It carries a toy tank's driven wheel outside the hull and a plastic gear inside it. Along the axis from the tank's middle, two oiled bronze bushes of 3.0 mm bore lie at 6.9 to 10.9 mm and 17.8 to 21.8 mm, the gear has the space between them, and the wheel's hub grips from 27.7 to 35.8 mm; both bores will be made to suit the shaft. The track loads the wheel at 30.3 mm with up to 50 N, and a blocked track gives 45 mN m at 231 rpm free speed. The wheel must come off for service. Output is 200,000 shafts a year, for use in dusty rooms.

The bushes set the journals: 2.96 mm, for 0.04 mm of running play. The load overhangs the outer bush's middle by 10.5 mm, and 50 × 10.5 / 2.55 = 206 MPa, which drawn low-carbon steel C10C carries.

At 200,000 a year, cold heading beats turning from bar, because the shaft has a thicker middle. The gear's seat is upset to 4 mm from 13.1 to 17.3 mm. It cannot pass either bush, so the shaft stays in when someone pulls at the wheel.

Torque enters and leaves by flats, which plastic bores can copy without a key: one 1.55 mm off the axis on the gear seat, one 1.0 mm off it from 27.7 mm to the outer end. The inner end of the wheel's flat is also a shoulder that places the wheel.

A 2.3 mm groove just beyond the hub takes a DIN 6799 clip. Flats are milled, journals ground, and the whole is nickel plated against rust.

CAD program (build123d, mm):

```python
"""Output shaft."""

from math import radians, tan
from build123d import *

UP = (0, 0, 1)
TRACK_X = 30.3
HUB_Z0 = -2.6
HUB_Z1 = 5.5
SHAFT_D, SHAFT_PLAY, SHAFT_FLAT = 3, 0.04, 1.0
CLIP_D = 2.3
CLIP_T = 0.6
CLIP_PLAY = 0.05
SHAFT_Z0, SHAFT_Z1 = 7.1, 37.5
SEAT_D = 4
SEAT_FLAT = 1.55
SEAT_Z0 = 13.1
SEAT_Z1 = 17.3


def bound(x=None, y=None, z=None, out=1):
    """A square face at one coordinate, looking toward + or -."""
    return Plane((x or 0, y or 0, z or 0), z_dir=[out * (v is not None) for v in (x, y, z)])


def block(faces, wall=0, ends=()):
    """The solid behind all faces, each moved in by wall."""
    solid = Solid.make_box(200, 200, 200, Plane((-100, -100, -70)))
    for face in [*(f.offset(-wall) for f in faces), *ends]:
        solid = solid.split(face, keep=Keep.BOTTOM)
    return solid


def post(at, d, length, way=UP, draft=0.0):
    """A round post or hole of diameter d at its start, which narrows by draft along its way."""
    plane = Plane(at, z_dir=way)
    return Solid.make_cone(d / 2, d / 2 - length * tan(radians(draft)), length, plane) if draft else Solid.make_cylinder(d / 2, length, plane)


def clip_groove(z):
    return post((0, 0, z), SHAFT_D + 1, CLIP_T + CLIP_PLAY) - post((0, 0, z), CLIP_D, 1)


CLIP_Z = TRACK_X + HUB_Z1 + 0.05
FLAT_Z = TRACK_X + HUB_Z0

with BuildPart() as shaft:
    add([post((0, 0, SHAFT_Z0), SHAFT_D - SHAFT_PLAY, SHAFT_Z1 - SHAFT_Z0), post((0, 0, SEAT_Z0), SEAT_D, SEAT_Z1 - SEAT_Z0)])
    chamfer([*shaft.edges().group_by(Axis.Z)[0], *shaft.edges().group_by(Axis.Z)[-1]], 0.3)
    add(clip_groove(CLIP_Z), mode=Mode.SUBTRACT)
    add([block([bound(x=SHAFT_FLAT, out=-1), bound(z=FLAT_Z, out=-1)]), block([bound(x=SEAT_FLAT, out=-1)])], mode=Mode.SUBTRACT)

result = shaft.part
```
